A tracked robot turns by skidding, which pushes its track units sideways. This part keeps the two side plates of a unit from swaying.

- The plates stand 160 mm apart, inner face to inner face
- Datum: midway between the plates, 133 mm above the ground
- Each plate offers two M6 screws, 48 mm above and below the datum and 18 mm behind it; they go in from outside, with no access behind
- Load: about 80 N m at each end, in the upright plane across the track
- Room along the track: 60 mm in front of the datum and 80 mm behind it, where road wheels turn
- Room in height: from 93 mm below to 96 mm above, where the track's ribs run; within 30 mm of each plate only from 72 mm below, where the plate's lower lip is folded inward
- Mud and water
- 40 pieces a year

To resist sway the part must be deep in the plane across the track, and be held at two heights on each plate. A folded channel does that with one sheet: S235, 2.5 mm, laser cut, with a 32 mm flange on either side and 160 mm over the flanges.

It is 134 mm high, which leaves 26 mm below and 29 mm above for mud and for a sagging track. Over the plates' lips only 5 mm is left, so the web can't be made much deeper downward. At the ends, 80 N m on a section of 134 x 2.5 mm gives 11 MPa. The screws, 96 mm apart, carry 80 / 0.096 = 830 N each.

The bending falls to nothing in the middle, so a 70 mm hole there costs little. The 160 mm² left beside it carry a shear of 2 × 80 / 0.16 = 1,000 N, or 6 MPa.

Both flanges point the same way, for simple folding. Their four 9 mm holes take M6 rivet nuts, since no spanner reaches in between the plates. The web is powder coated.

CAD program (CadQuery, mm):

```python
"""Track web. Stands between the road wheels, and keeps the two plates from swaying in a skid turn."""

import cadquery as cq

TUBE_WALL = 2.5
LIGHT_WALL = 2
RIVET_NUTS = {5: (7, 10, LIGHT_WALL), 6: (9, 12, TUBE_WALL)}  # hole, length as set, wall
FORK = 160  # between the side plates
WEB_H = 134
WEB_T = TUBE_WALL
WEB_FLANGE = 32
WEB_SCREW_Y = 18
WEB_SCREWS = (-48, 48)
FROM_BASE = (True, False, True)

inside = (
    cq.Workplane("XY")
    .box(FORK - 2 * WEB_T, WEB_FLANGE, WEB_H, centered=FROM_BASE)
    .edges("|Z and <Y")
    .fillet(WEB_T)
    .translate((0, WEB_T, 0))
)
screw_holes = (
    cq.Workplane("YZ")
    .pushPoints([(WEB_SCREW_Y, z) for z in WEB_SCREWS])
    .circle(RIVET_NUTS[6][0] / 2)
    .extrude(FORK / 2, both=True)
)
web = (
    cq.Workplane("XY")
    .box(FORK, WEB_FLANGE, WEB_H, centered=FROM_BASE)
    .edges("|Z and <Y")
    .fillet(2 * WEB_T)
    .cut(inside)
    .faces("<Y")
    .workplane(centerOption="CenterOfBoundBox")
    .hole(70)
    .cut(screw_holes)
)

result = web
```
